Children change the four AA cells of a toy rover, and the toy standard wants a tool to get at them. This part closes the cell bay.

Datum: the middle of the case's rear face; distances run forward from it.

- It rests on a ledge 1.6 mm below the case's rim, between side walls 59.6 mm apart. The cells lie 0.6 mm below the ledge.
- A fixed cover of the same depth begins at 59.8 mm. Under its edge a cross wall, from 58.9 to 60.5 mm, has two notches 4.2 mm wide and 1.65 mm deep, 14.7 mm either side of the middle.
- An M2.5 thread stands in a lug of 3.3 mm radius, 0.5 mm behind the datum, its top 6 mm below the rim.
- The screw is bought: 10 mm long, threaded on its last 4 mm, with a 1.8 mm waist and a 5 mm head. It must not get lost.
- In a drop, 92 g of cells strike the underside.
- 100,000 a year.

One screw is enough if the far edge hooks in. Two tongues, 3.8 mm wide and 1.4 mm thick, pass through the notches and run 2 mm under the fixed cover. With the screw undone, the lid lifts at the rear and draws them out.

The plate is ABS, 1.6 mm thick, so it ends flush with the rim, and 59.4 mm wide, which leaves 0.1 mm a side. A round lug at the rear carries the screw. Its hole is 2.05 mm: the M2.5 thread is driven through once at the factory, and after that the 1.8 mm waist turns freely while the thread can't fall back out.

Four shallow grooves give the thumb a hold. The mould parts at the underside, where the tongues begin, and needs no slides. Whether tongues and screw hold the cells in a drop is to be tested.

The model, in build123d:

```python
"""Battery lid. With its captive screw undone, it lifts at the rear and draws its two tongues out from under the cover.

y runs rearwards, and the case's rear face is at y = 53.5; z runs up from the case's underside, and its rim is at z = 18.
"""

from build123d import *

BOX_HALF = 31.5
BOX_REAR = 53.5
BOX_HIGH = 18
BOX_WALL = 1.7
LID_T = 1.6
PARTITION_Y = -6.2
DECK = BOX_HIGH - LID_T
CELL_PITCH = 14.7
TONGUE = (3.8, 2.2, 1.4)
LID_SCREW = (0, 54)
LID_HOLE = 2.05
LUG_R = 3.3
UP = (Align.CENTER, Align.CENTER, Align.MIN)
DOWN = (Align.CENTER, Align.CENTER, Align.MAX)

(wide, long, thick), front = TONGUE, PARTITION_Y + 0.1
with BuildPart() as lid:
    with Locations((0, (front + BOX_REAR) / 2, DECK)):
        Box(2 * (BOX_HALF - BOX_WALL - 0.1), BOX_REAR - front, LID_T, align=UP)
    with Locations(*[(way * CELL_PITCH, front, DECK) for way in (1, -1)]):
        Box(wide, 2 * long, thick, align=DOWN)
    with Locations((0, 40, BOX_HIGH)):
        with GridLocations(1, 2.5, 1, 4):
            Box(16, 1.2, 0.8, mode=Mode.SUBTRACT)  # thumb grip
    with Locations((*LID_SCREW, DECK)):
        Cylinder(LUG_R, LID_T, align=UP)
        Cylinder(LID_HOLE / 2, LID_T, align=UP, mode=Mode.SUBTRACT)  # the thread is driven through once; the waist stays in it

result = lid.part
```
